- Job: hangs from a pan motor and carries a tilting camera ball. Origin: where both axes cross; x along the tilt axis, z up.
- Ball: 29 radius, flattened at x ±22.
- Pan motor: face at z 37, four M2 screws on a 12 mm circle. It turns ±165°.
- Pan stop: a fixed 2 mm screw points down at radius 17.5, on the -y side when the yoke is at 0°, and ends just below z 37.
- Tilt motor: base against the inside at x 23, four M2 on a 16 mm circle.
- Opposite: a stub axle with a 12 mm shank and a 24 mm flange outside, x -27. It needs 0.9 play to align itself, and two M2 screws 9.5 either side of the axis.
- Tilt stop: M2 screw on the axle's side, radius 14.4, 45° up from +y.
- Leads come down the pan axis and out to both sides: the cameras' to the axle, which is hollow, and the tilt motor's through its cheek, 9.5 above the axis.
- Nose opening round it: 66 wide.
- Load: 32 N down on landing.
- 100 a year.

A fork held on both sides keeps the ball steady; a single arm would twist. The cheeks are 4 mm thick and 46 apart, 1 mm clear of the ball each side, and the 6 mm bridge clears it by 2.

Each cheek carries 16 N, 21 mm out from the pan screws. With counterbores and lead groove taken off, 16.6 mm of the bridge's width remains, so it sees about 3 MPa. ASA is ample.

It is printed upside down on its top disc, 61 mm across, which gives the tall cheeks a broad foot and lays the beads along the bridge.

The pan stop runs in an arc 3 mm wide and 2 deep in the top face, so the stop needs no extra part on the yoke. Screw heads sink until 2.4 mm is gripped. The axle's bore is 12.9 mm for its play, and brass inserts take its screws and the tilt stop.

The model, in OpenSCAD:

```openscad
// Gimbal yoke.

$fn = 96;
eps = 0.01;

small_insert_d = 3;
m2_hole = 2.4;

yoke_gap = 23;
yoke_cheek = 4;
yoke_width = 28;
yoke_under = 31;
yoke_top = 37;
yoke_disc = 61;
yoke_grip = 2.4;

pan_motor_bell_circle = 12;
tilt_motor_base_circle = 16;

pivot_shank = 12;
pivot_screws = 9.5;
pivot_play = 0.9;

pan_range = [-165, 165];

pan_stop_r = 17.5;
pan_stop_angle = -90;
pan_stop_depth = 2;
tilt_stop_r = 14.4;
tilt_stop_angle = 45;
stop_track_w = 3;

outside = yoke_gap + yoke_cheek;

// A box between two x, two stations (distances along -y) and two heights.
module block(x0, x1, s0, s1, z0, z1) {
    translate([x0, -s1, z0])
        cube([x1 - x0, s1 - s0, z1 - z0]);
}

module bolt_circle(d) {
    for (k = [0 : 3])
        rotate([0, 0, 45 + 90 * k])
            translate([d / 2, 0, 0])
                children();
}

// Lays the children on the YZ plane at x, with their z along +x.
module on_yz(x) {
    translate([x, 0, 0])
        rotate([90, 0, 90])
            children();
}

function polar(r, a) = [r * cos(a), r * sin(a)];

// The arc in which a stop screw runs while the piece turns through its travel; it rises from floor along z.
module stop_track(r, angle, depth, travel, floor) {
    short = (stop_track_w - 2) / 2 / r * 180 / PI;
    start = angle - travel[1] + short;
    end = angle - travel[0] - short;
    steps = 120;
    angles = [for (i = [0 : steps]) start + (end - start) * i / steps];

    translate([0, 0, floor])
        linear_extrude(depth + eps) {
            polygon(concat(
                [for (a = angles) polar(r + stop_track_w / 2, a)],
                [for (i = [steps : -1 : 0]) polar(r - stop_track_w / 2, angles[i])]
            ));
            for (a = [start, end])
                rotate(a)
                    translate([r, 0])
                        circle(d = stop_track_w);
        }
}

module body() {
    difference() {
        on_yz(-outside)
            linear_extrude(2 * outside) {
                circle(d = yoke_width);
                translate([-yoke_width / 2, 0])
                    square([yoke_width, yoke_top]);
            }
        block(-yoke_gap, yoke_gap, -20, 20, -20, yoke_under);
    }
    translate([0, 0, yoke_top - 1.2])
        cylinder(d = yoke_disc, h = 1.2);
    translate([0, 0, yoke_top - pan_stop_depth - 1])
        cylinder(r = pan_stop_r + stop_track_w / 2 + 1.2, h = pan_stop_depth + 1);
}

module pan_motor_holes() {
    translate([0, 0, yoke_top - 8]) {
        cylinder(r = 3, h = 8 + eps);
        bolt_circle(pan_motor_bell_circle) {
            cylinder(d = m2_hole, h = 8 + eps);
            translate([0, 0, -yoke_grip])
                cylinder(r = 2.3, h = 8);
        }
    }
}

module tilt_motor_holes() {
    on_yz(yoke_gap) {
        bolt_circle(tilt_motor_base_circle) {
            translate([0, 0, -eps])
                cylinder(d = m2_hole, h = 8);
            translate([0, 0, yoke_grip])
                cylinder(r = 2.3, h = 8);
        }
        translate([0, 9.5, -eps])
            cylinder(r = 2, h = 8);
    }
}

module pivot_holes() {
    on_yz(-outside - eps) {
        cylinder(d = pivot_shank + pivot_play, h = yoke_cheek + 2 * eps);
        for (p = [[pivot_screws, 0], [-pivot_screws, 0], polar(tilt_stop_r, tilt_stop_angle)])
            translate(p)
                cylinder(d = small_insert_d, h = yoke_cheek + 2 * eps);
    }
}

difference() {
    body();
    pan_motor_holes();
    // groove for the leads
    block(-outside - eps, outside + eps, -1.1, 1.1, yoke_under - 2, yoke_top - pan_stop_depth - 1);
    stop_track(pan_stop_r, pan_stop_angle, pan_stop_depth, pan_range, yoke_top - pan_stop_depth);
    tilt_motor_holes();
    pivot_holes();
}
```
